Fire hoses feed a robot's water monitor through two inlets. At each, this part joins a bought hose coupling to a cast branch pipe.

What it must meet:
- Branch: cast aluminium, 76 mm outside and 62 bore, cut square. The joint is permanent and carries the hose's pull.
- Coupling: G2 1/2 male thread, 25.5 mm from shoulder to tip, shoulder 92 across. It seals at its tip on a flat gasket, 62 × 76 × 3.
- Water at up to 1.6 MPa and 40 L/s, so no step in the bore.
- The coupling is replaceable.
- Outdoors, wet, dragged hoses.

Need: 240 a year.

A permanent joint to cast aluminium points to a weld, so the socket is 6061, turned from tube. Its welding end repeats the branch, 76 over 62 mm, and gives the bead equal walls of 7 mm.

From there a cone widens the outside to 88 mm for the thread. The thinnest wall, beside the 77 mm relief, is 5.5 mm: 1.6 × 77 / (2 × 5.5) = 11 MPa.

The gasket's seat lies 28 mm below the mouth. The coupling's 25.5 mm stub and the 3 mm gasket add up to 28.5, so the gasket is squeezed by 0.5 when the shoulder lands. The relief above the seat is 6 mm long and lets the threading tool run out. Between it and the mouth stand 20 mm of thread, over eight turns, against a push of 7 kN. The 62 mm bore runs on unbroken to the seat.

The model, in OpenSCAD:

```openscad
// Inlet socket.

$fn = 192;

INLET_THREAD = 75.184;
BRANCH_OD = 76;
BRANCH_BORE = 62;
SOCKET_L = 62;
GASKET_Z = 34;

// The point at a distance from one point towards another.
function toward(from, to, distance) = from + distance * (to - from) / norm(to - from);

// Half the section of a round piece, by [diameter, z]; a corner [d, z, c] is chamfered.
module section(corners) {
    spots = [for (c = corners) [c[0] / 2, c[1]]];
    n = len(spots);
    polygon([
        for (k = [0 : n - 1])
            each (len(corners[k]) == 3
                ? [for (j = [k + n - 1, k + 1]) toward(spots[k], spots[j % n], corners[k][2])]
                : [spots[k]])
    ]);
}

rotate_extrude()
    section([
        [BRANCH_BORE, 0],
        [BRANCH_OD, 0],
        [BRANCH_OD, 8],
        [88, 20],
        [88, SOCKET_L, 1.5],
        [77, SOCKET_L, 0.5],
        [77, SOCKET_L - 2],
        [INLET_THREAD, SOCKET_L - 2],
        [INLET_THREAD, GASKET_Z + 6],
        [77, GASKET_Z + 6],
        [77, GASKET_Z],
        [BRANCH_BORE, GASKET_Z]
    ]);
```
